The load tray of a toy truck has separate side and front pieces of thin card, which are joined along the floor but not up the front corners. This part ties them together from inside, so that no lap shows outside.

From the corner where the two inner faces meet, with z 0 on the tray's bottom:

- the side face runs rearward, with a 5.4 mm hole at 12 mm, z 12.5;
- the front face runs inward, with a 5.4 mm hole at 12.5 mm, z 12.5;
- both faces end at z 25;
- the side has a 0.5 mm bend radius along the bottom;
- another panel's tab begins on the side face 25 mm back.

Both holes must stay open for 5 mm rods. Loads are a pupil's grip and 50 g of loose cargo. Assembly is without tools. Allow for 20,000 a year, left and right together.

Two flat faces at a right angle call for a small folded angle with as much glue area as the corner offers. It is die-cut from 0.5 mm card with one crease.

The height is 24 mm. Set from z 0.5 to 24.5, it clears the bend along the bottom and stays below the rim. The leg on the side is 24.5 mm long and stops 0.5 mm before the neighbouring tab, so the two lie flat on the same face. The leg on the front is 25 mm.

Each leg has a 5.4 mm hole, 12 mm from the corner on the side and 12.5 mm on the front. These keep the rod holes open and let the pupil line the brace up while the glue is wet. Turned end for end, the same piece fits the opposite corner.

The model, in FreeCAD:

```python
"""Corner brace. The crease runs along x, with x 0 at half its height, which is z 12.5 in the tray;
the side's leg runs along y and the front's along z, from the corner at y 0, z 0."""

import math

import FreeCAD as App
import Part
from FreeCAD import Vector

GRID = 25
MARGIN = GRID / 2  # hole to cut edge
HOLE_D = 5.4  # runs free on the 5 mm dowel, with the die 0.2 under and the dowel 0.1 over
CARD = 0.5
FOLD_R = CARD  # inside a crease
FOLD_OUT = FOLD_R + CARD
TO_FOLD = MARGIN + CARD  # hole to the outer face beyond a crease
FRONT_X = TO_FOLD  # the side's first hole to the outer face of the front, which is two cards thick
BRACE_H = 24  # inside the front corners

start, end = -BRACE_H / 2, BRACE_H / 2
flat_rows = [FRONT_X - 2 * CARD]
upright_rows = [TO_FOLD - CARD]
flat = flat_rows[-1] + MARGIN
upright = upright_rows[-1] + MARGIN
columns = [0]


def angle_section(flat, upright):
    """A crease in section: the outer corner at the origin, one leg along y and the other along z."""
    outer_mid = FOLD_OUT - FOLD_OUT * math.sqrt(0.5)
    inner_mid = FOLD_OUT - FOLD_R * math.sqrt(0.5)
    inner_start, inner_end = Vector(0, FOLD_OUT, CARD), Vector(0, CARD, FOLD_OUT)
    outer_start, outer_end = Vector(0, 0, FOLD_OUT), Vector(0, FOLD_OUT, 0)
    edges = [
        Part.LineSegment(outer_end, Vector(0, flat, 0)).toShape(),
        Part.LineSegment(Vector(0, flat, 0), Vector(0, flat, CARD)).toShape(),
        Part.LineSegment(Vector(0, flat, CARD), inner_start).toShape(),
        Part.Arc(inner_start, Vector(0, inner_mid, inner_mid), inner_end).toShape(),
        Part.LineSegment(inner_end, Vector(0, CARD, upright)).toShape(),
        Part.LineSegment(Vector(0, CARD, upright), Vector(0, 0, upright)).toShape(),
        Part.LineSegment(Vector(0, 0, upright), outer_start).toShape(),
        Part.Arc(outer_start, Vector(0, outer_mid, outer_mid), outer_end).toShape(),
    ]
    return Part.Face(Part.Wire(edges))


section = angle_section(flat, upright).translated(Vector(start, 0, 0))
part = section.extrude(Vector(end - start, 0, 0))

holes = [Part.makeCylinder(HOLE_D / 2, CARD, Vector(x, y, 0)) for x in columns for y in flat_rows]
holes += [
    Part.makeCylinder(HOLE_D / 2, CARD, Vector(x, 0, z), Vector(0, 1, 0))
    for x in columns
    for z in upright_rows
]

result = part.cut(holes)
Part.show(result)
```
